- The loose half of a small clamp that fixes sonars and lamps to the tubes of an underwater vehicle.
- Datum: the tube's axis. The tube is 25 mm in diameter.
- Opposite half: 52 mm across, 22 mm along the tube. Its flat face stops 0.5 mm from the axis.
- Two M5 x 25 screws come through that half, 19 mm either side of the axis. Their heads seat 13 mm beyond it.
- Load: coral pushes the top of a sonar mast with 260 N, 270 mm above the tube. Two clamps share it, so each is tipped along its tube by 35 N m.
- Divers' hands and cables pass close by. Sea water to 20 m.
- Five a year.

Tipping makes the opposite half pivot on its edge, 11 mm from the screws, so 35 N m pulls this half against the tube with about 3.2 kN. It works as a short beam between the screws and is thinnest behind the tube. With 5.5 mm of metal there, 22 mm wide, and the pull spread over the tube's width, the bending is about 180 MPa. 6061-T6 yields near 240 MPa and isn't welded here, so it keeps that strength; acetal or soft alloy would not do.

The part is profiled from bar on the mill, 52 x 22 mm to match its partner. Its face stops 0.5 mm short of the axis, which leaves a 1 mm gap to draw the clamp tight. Across that gap the screws' own tightening bends this half just as the tipping does. At 3.5 N m, usual for stainless M5, the two would pull with about 7 kN and bend it to about 400 MPa, far past yield. So each is tightened to 1.6 N m and no more, which gives about 1.6 kN a screw, the same 3.2 kN in all, and is set with threadlocker. The two pulls don't add: 3.2 kN at 11 mm holds 35 N m, so tipping only shifts the opposite half's pressure on the tube to its edge, and the bending stays near 180 MPa.

The holes are tapped M5 right through, so no nuts are needed and nothing sticks out. The screws reach 11.5 mm into them, over two diameters. The outer corners are rounded to 9 mm for hands and cables.

The part in build123d (millimetres):

```python
"""Rail keeper."""

from math import radians, tan
from build123d import *

POINT = tan(radians(31))  # 118 degree drill
TUBE_D = 25
SPLIT = 0.5
FOOT_W = 52
FOOT_T = 22
FOOT_SCREW = 19
FOOT_ROUND = 9
KEEPER_H = 18
BOTTOM = (Align.CENTER, Align.CENTER, Align.MIN)
UP = (0, 0, 1)


def drill(at, along, d, depth, point=False):
    with Locations(Plane(at, z_dir=along)):
        Cylinder(d / 2, depth, align=BOTTOM, mode=Mode.SUBTRACT)
        if point:
            with Locations((0, 0, depth)):
                Cone(d / 2, 0, d / 2 * POINT, align=BOTTOM, mode=Mode.SUBTRACT)


def half_clamp_face(bore, width, height, corner):
    """Half of a clamp that is split across x."""
    with BuildSketch() as sketch:
        with Locations((SPLIT, 0)):
            Rectangle(height - SPLIT, width, align=(Align.MIN, Align.CENTER))
        fillet(sketch.vertices().group_by(Axis.X)[-1], corner)
        Circle(bore / 2, mode=Mode.SUBTRACT)
    return sketch.sketch


with BuildPart() as part:
    extrude(half_clamp_face(TUBE_D, FOOT_W, KEEPER_H, FOOT_ROUND), FOOT_T, dir=UP)
    for y in (-FOOT_SCREW, FOOT_SCREW):
        drill((SPLIT, y, FOOT_T / 2), (1, 0, 0), 5, KEEPER_H)

result = part.part
```
